- Needed: 100,000 a year, for a folding camera quadcopter. It closes the body from above and holds the tops of four arm pivots.
- Datum: floor z 0, centre between the rotors, nose toward -y; mm.
- Lower shell: seam z 29.5, rising to 35.5 at the nose. Its screws come from below: 1.4 mm at (±15.2, -93), (±28.8, -42), (±20.4, 5.3), (±22.3, 55.5), each through a socket 0.8 deep for this part's stud, with its floor at z 35 for the first pair and z 30 for the others; 2 mm at the arm axes (±55, ±70), where its posts end at z 29.5.
- Arms: top z 34.1. Open, they point outward and 33° toward nose or tail; the front ones fold in by 124°, the rear ones by 136°, to lie along the body. On each lies an O-ring of 2 mm cord, from z 35.3, to be squeezed to 1.8.
- Inside: electronics up to z 46.8; battery 32 wide, top z 39.5, which leaves through the tail.
- Nose corners: a clear lamp window 16.2 wide in each.
- Load: a landing puts 0.9 N m on one arm pivot.
- Mould: two side slides at most.

This is a cover that also has to work as the upper half of four hinges. I mould it in ABS with 1.1 mm walls, so the inside of each 38.2 mm high stub lies at z 37.1 and squeezes the O-ring to a nominal 1.8 mm. The cheek's edge stays 0.15 mm above the arm. A 4.6 mm stud comes down on each pivot axis to meet the lower post, and the 2 mm screw ties both cheeks together, so they share the landing moment.

Eight slimmer studs, 3.1 mm at the tip, take the body screws and reach into the lower shell's sockets. Two 1.6 mm pins behind each nose opening back the window. The tail is cut out to z 39.75 for the battery. A ledge runs over each rear stub; its underside can't be drawn upward, and those two places use up the two slides. Beside the stub the ledge is a plate, 1.1 to 1.5 mm thick, and a 1.1 mm wall joins it to the stub's top. An underside 2.6 mm lower, just below the stub's top, would make the ledge solid there, 3.7 to 4.1 mm thick and over 5 mm wide, so it would sink and slow the moulding.

CAD program (FreeCAD, mm):

```python
"""Upper shell."""

import math
import FreeCAD as App
import Part
from FreeCAD import Vector

DRAFT, PIN_DRAFT = 1.0, 0.6
WALL = 1.1
PLAY = 0.15  # between mouldings that move on each other
ELBOW_X, ELBOW_Y, SWEEP = 55, 70, 33
FRONT_FOLD, REAR_FOLD = 124, 136
CORNERS = {"front left": (1, -1), "front right": (-1, -1), "rear left": (1, 1), "rear right": (-1, 1)}
SCREWS = {1.4: (2.7, 1.16, 1.1, 1.6, 2.9, 4.8, 3.1), 2: (3.8, 1.66, 1.6, 2.2, 4.2, 6.4, 4.6)}
_, _, PILOT, _, _, _, STUD = SCREWS[1.4]
PLAN = [(9.5, -101, 40), (18.6, -100, 1.5), (32.2, -82.5, 2), (35.7, -32, 1.5), (25.5, -18.5, 3), (24.7, 28, 30), (22, 61.5, 2), (17.5, 65, 1.5)]  # left half, at the seam
SEAM_Z, NOSE_SEAM = 29.5, [(-99, 35.5), (-85.5, 29.5)]
ROOF = [(-104, 43, 0.8), (-82, 46.6, 1.1), (-58, 48.4, 1.2), (-30, 49, 1.2), (0, 48.6, 1.1), (32, 46.8, 0.8), (68, 43, 0.4)]  # y, height of the crease, crown above it
CREASE_X, WING_SLOPE = 18.2, 23
FLOOR_END = 59
STUB_R, STUB_TAPER, STUB_LENGTH, STUB_TOP = 10.3, 3, 50, 38.2
FIN, FIN_TOP = [(20, 21), (35, 37.3, 1), (35.3, 42, 2), (31, 52, 2), (18, 58)], 41.6  # ledge over each rear stub
FIN_ROOM = [(19, 33), (33, 43.5), (30, 51), (19, 56.3)]
FIN_SLIDE = [(18, 18), (38, 18), (38, 46), (18, 31)]  # beside the stub, where the ledge is only a plate
BODY_SCREWS = [(15.2, -93, 35), (28.8, -42, 30), (20.4, 5.3, 30), (22.3, 55.5, 30)]  # x, y, height at which the bosses meet
WINDOW = [(2.8, 25), (19, 25), (19, 38.8, 1.5), (2.8, 40.6, 1)]  # nose window: along the corner face, and height
LAMP_AT = (14.4, 35)
WINDOW_POSTS = (4.5, 20)
PACK_X = 16
PACK_Z = (21, 39.5)
PACK_PLAY = 0.25
TUNNEL_Z = PACK_Z[1] + PACK_PLAY
ARM_R, ARM_TAPER, ARM_Z, ARM_SEAM, HEEL = 10, 2, (25.3, 34.1), 30.5, 5.7


def sin(degrees):
    return math.sin(math.radians(degrees))


def cos(degrees):
    return math.cos(math.radians(degrees))


def tan(degrees):
    return math.tan(math.radians(degrees))


def pairs(points):
    """Each point, and its mirror image on the right side."""
    return [(side * p[0], *p[1:]) for p in points for side in (1, -1)]


def both(half):
    """A whole outline from its +x half."""
    return [*half, *((-p[0], *p[1:]) for p in reversed(half))]


def rect(x0, x1, y0, y1, r=0):
    return [(x0, y0, r), (x1, y0, r), (x1, y1, r), (x0, y1, r)]


def corners(points):
    """Each corner with the directions in which the outline comes and goes."""
    for a, b, c in zip([points[-1], *points[:-1]], points, [*points[1:], points[0]]):
        before, p, after = (Vector(q[0], q[1], 0) for q in (a, b, c))
        yield p, (b[2] if len(b) > 2 else 0), (p - before).normalize(), (after - p).normalize()


def shifted(points, inset):
    """The outline moved inward."""
    moved = []
    for p, r, u, v in corners(points):
        p = p + Vector(-u.y - v.y, u.x + v.x, 0) * (inset / (1 + u.dot(v)))
        moved.append((p.x, p.y, r and max(r - math.copysign(1, u.cross(v).z) * inset, 0.3)))
    return moved


def outline(points, inset=0):
    """A closed wire through the corners, rounded where they have a radius."""
    turns = []
    for p, r, u, v in corners(shifted(points, inset)):
        half = math.degrees(u.getAngle(v)) / 2
        crown = p + (v - u).normalize() * (r / cos(half) - r) if r else None
        turns.append((p - u * (r * tan(half)), crown, p + v * (r * tan(half))))
    edges = []
    for (start, crown, end), following in zip(turns, [*turns[1:], turns[0]]):
        if crown is not None:
            edges.append(Part.Arc(start, crown, end).toShape())
        edges.append(Part.LineSegment(end, following[0]).toShape())
    return Part.Wire(edges)


def drafted(shape, z0, z1, inset=0, draft=DRAFT, widest=None):
    """A solid from z0 up to z1 that narrows toward z1. shape: corners, or a function of the inset; it has its size at "widest" (z0 if left out)."""
    wire = shape if callable(shape) else lambda i: outline(shape, i)
    base = z0 if widest is None else widest
    sections = [wire(inset + tan(draft) * (z - base)).translated(Vector(0, 0, z)) for z in (z0, z1)]
    return Part.makeLoft(sections, True, True)


def prism(points, z0, z1, inset=0):
    return Part.Face(outline(points, inset).translated(Vector(0, 0, z0))).extrude(Vector(0, 0, z1 - z0))


def across(profile, x0, x1):
    """A (y, z) outline drawn out along x."""
    points = [Vector(x0, y, z) for y, z in profile]
    return Part.Face(Part.makePolygon([*points, points[0]])).extrude(Vector(x1 - x0, 0, 0))


def post(x, y, d, root, tip, draft=PIN_DRAFT):
    """A round boss or core pin, d across at its tip."""
    way, length = math.copysign(1, tip - root), abs(tip - root)
    pin = Part.makeCone(d / 2 + length * tan(draft), d / 2, length)
    turn = App.Rotation(Vector(0.6, 0.8, 0), Vector(-0.8 * way, 0.6 * way, 0), Vector(0, 0, way), "ZXY")
    pin.Placement = App.Placement(Vector(x, y, root), turn)
    return pin


def pilot(x, y, mouth, floor, d=PILOT):
    """The cored hole for a tapping screw, with its lead-in."""
    way = math.copysign(1, floor - mouth)
    return post(x, y, d, mouth - way * 0.1, floor, 0.3).fuse(post(x, y, d - 0.2, mouth - way * 0.1, mouth + way * 0.3, 40))


def rim_eased(solid, radius):
    """The solid with the edge round its top rounded."""
    edges = []
    for f in solid.Faces:
        u0, u1, v0, v1 = f.ParameterRange
        if f.normalAt((u0 + u1) / 2, (v0 + v1) / 2).z > 0.5:
            edges += f.Edges
    return solid.makeFillet(radius, [e for e in edges if sum(e.isSame(other) for other in edges) == 1])


def edges_at(solid, z):
    def height(e, t):
        return e.valueAt(e.FirstParameter + t * (e.LastParameter - e.FirstParameter)).z
    return [e for e in solid.Edges if abs(height(e, 0.2) - z) + abs(height(e, 0.7) - z) < 1e-4]


def eased(solid, radius, z):
    """The solid with its edges at that height rounded."""
    return solid.makeFillet(radius, edges_at(solid, z))


def led_in(solid, size, z):
    """The solid with its edges at that height chamfered."""
    return solid.makeChamfer(size, edges_at(solid, z))


def hand(corner):
    """1 where the arm folds counter-clockwise and its rotor turns clockwise, seen from above; else -1."""
    return -CORNERS[corner][0] * CORNERS[corner][1]


def fold(corner):
    return FRONT_FOLD if CORNERS[corner][1] < 0 else REAR_FOLD


def elbow(corner):
    side, end = CORNERS[corner]
    angle = math.degrees(math.atan2(end * sin(SWEEP), side * cos(SWEEP)))
    return App.Placement(Vector(side * ELBOW_X, end * ELBOW_Y, 0), App.Rotation(Vector(0, 0, 1), angle))


def at_stubs(feature):
    """feature(fold angle), drawn in the arm's frame, at all four stubs."""
    placed = []
    for c in CORNERS:
        shape = feature(fold(c))
        if hand(c) < 0:
            shape = shape.mirror(Vector(0, 0, 0), Vector(0, 1, 0))
        placed.append(shape.transformed(elbow(c).toMatrix()))
    return placed


def window_place(side):
    """A nose corner's face: x along it, y up and z outward on the left; the right one is its mirror image."""
    a, b = Vector(side * PLAN[1][0], PLAN[1][1], SEAM_Z), Vector(side * PLAN[2][0], PLAN[2][1], SEAM_Z)
    along, up = (b - a).normalize() * side, Vector(0, 0, 1)
    face = App.Placement(a, App.Rotation(along, up, along.cross(up), "ZXY"))
    lean = App.Placement(Vector(0, 0, 0), App.Rotation(Vector(1, 0, 0), -DRAFT))
    return face * lean * App.Placement(Vector(0, -SEAM_Z, 0), App.Rotation())


def above_seam():
    return across([(-150, NOSE_SEAM[0][1]), *NOSE_SEAM, (150, SEAM_Z), (150, 90), (-150, 90)], -120, 120)


def stub_outline(inset):
    r = STUB_R - inset
    x, y = r * sin(STUB_TAPER), r * cos(STUB_TAPER)
    root_x, root_y = inset - STUB_LENGTH, r / cos(STUB_TAPER) + (STUB_LENGTH - inset) * tan(STUB_TAPER)
    tip, root = Vector(x, y, 0), Vector(root_x, root_y, 0)
    flipped_tip, flipped_root = Vector(x, -y, 0), Vector(root_x, -root_y, 0)
    return Part.Wire([
        Part.Arc(flipped_tip, Vector(r, 0, 0), tip).toShape(),
        Part.LineSegment(tip, root).toShape(),
        Part.LineSegment(root, flipped_root).toShape(),
        Part.LineSegment(flipped_root, flipped_tip).toShape(),
    ])


def stubs(inset, end, edge):
    """The four stubs from just past the seam to their flat face at "end"."""
    stub = drafted(stub_outline, SEAM_Z - 1.5, end - inset, inset, widest=SEAM_Z)
    stub = eased(stub, edge - inset, end - inset)
    return [stub.transformed(elbow(c).toMatrix()) for c in CORNERS]


def fork(end):
    """The gap between the cheeks: one wall's end is the open stop, the other's the folded stop."""
    def gap(angle):
        turn = App.Rotation(Vector(0, 0, 1), angle)
        flank = [turn.multVec(Vector(x, ARM_R / cos(ARM_TAPER) - x * tan(ARM_TAPER), 0)) for x in (34, 0)]
        return drafted([(-HEEL, -14), (14, -14), (14, 24), *((p.x, p.y) for p in flank), (-HEEL, -6)], SEAM_Z - 0.5, end, widest=ARM_SEAM)
    return at_stubs(gap)


def roof(inset):
    """All that lies under the crowned top and its two sloping wings."""
    sections = []
    for y, crease, crown in ROOF:
        half = [(42, 20), (42, crease - (42 - CREASE_X) * tan(WING_SLOPE)), (CREASE_X, crease, 5)]
        section = outline([*half, (0, crease + 1.6 * crown, 9 / crown * 15), *both(half)[len(half):]], 1.03 * inset)
        upright = App.Placement(Vector(0, y, 0), App.Rotation(Vector(1, 0, 0), 90))
        sections.append(section.transformed(upright.toMatrix()))
    return Part.makeLoft(sections, True, False, False, 8)


def fins(inset):
    if inset:
        fin = drafted(FIN_ROOM, STUB_TOP - 3, FIN_TOP - inset, inset - WALL)
    else:  # the plate's underside rises outward for the slide
        under = FIN_TOP - WALL
        slide = prism(FIN_SLIDE, under - 6, under).rotated(Vector(FIN[1][0], 0, under), Vector(0, 1, 0), -2)
        fin = eased(drafted(FIN, STUB_TOP - 2, FIN_TOP, draft=3, widest=STUB_TOP), 0.6, FIN_TOP).cut(slide).Solids[0]
    return [fin, fin.mirror(Vector(0, 0, 0), Vector(1, 0, 0))]


def upper_form(inset):
    hull = drafted(both(PLAN), SEAM_Z - 2, 55, inset, widest=SEAM_Z).common(roof(inset)).Solids[0]
    if not inset:
        hull = rim_eased(hull, 1.1)
    return hull.fuse(stubs(inset, STUB_TOP, 1.6)).fuse(fins(inset)).removeSplitter().Solids[0]


def tail_opening():
    """The mouth of the battery bay."""
    half = PACK_X + PACK_PLAY
    return drafted(rect(-half, half, FLOOR_END, 75), SEAM_Z - 1, TUNNEL_Z, widest=TUNNEL_Z)


def window_openings():
    openings = []
    for side in (1, -1):
        points = [(side * p[0], *p[1:]) for p in WINDOW[::side]]
        openings.append(prism(points, -WALL - 0.3, 0.3).transformed(window_place(side).toMatrix()))
    return openings


_, _, elbow_pilot, _, _, _, elbow_stud = SCREWS[2]
elbows = pairs([(ELBOW_X, -ELBOW_Y), (ELBOW_X, ELBOW_Y)])
keepers = [window_place(1).multVec(Vector(s, LAMP_AT[1], -2 * WALL - 1.1)) for s in WINDOW_POSTS]

posts = [post(x, y, STUD, 52, z) for x, y, z in pairs(BODY_SCREWS)]
posts += [led_in(post(x, y, elbow_stud, STUB_TOP, SEAM_Z), 0.5, SEAM_Z) for x, y in elbows]
posts += [post(x, y, 1.6, 52, LAMP_AT[1]) for x, y in pairs([(p.x, p.y) for p in keepers])]  # they back the nose windows
inside = posts[0].multiFuse(posts[1:]).common(upper_form(WALL / 2))

shell = upper_form(0).common(above_seam())
shell = shell.cut([upper_form(WALL), *fork(ARM_Z[1] + PLAY), tail_opening()])
for window in window_openings():
    shell = shell.cut(window)
shell = shell.fuse(inside).removeSplitter()
pilots = [pilot(x, y, z, z + 5.5) for x, y, z in pairs(BODY_SCREWS)]
pilots += [pilot(x, y, SEAM_Z, SEAM_Z + 7, elbow_pilot) for x, y in elbows]

result = shell.cut(pilots)
Part.show(result)
```
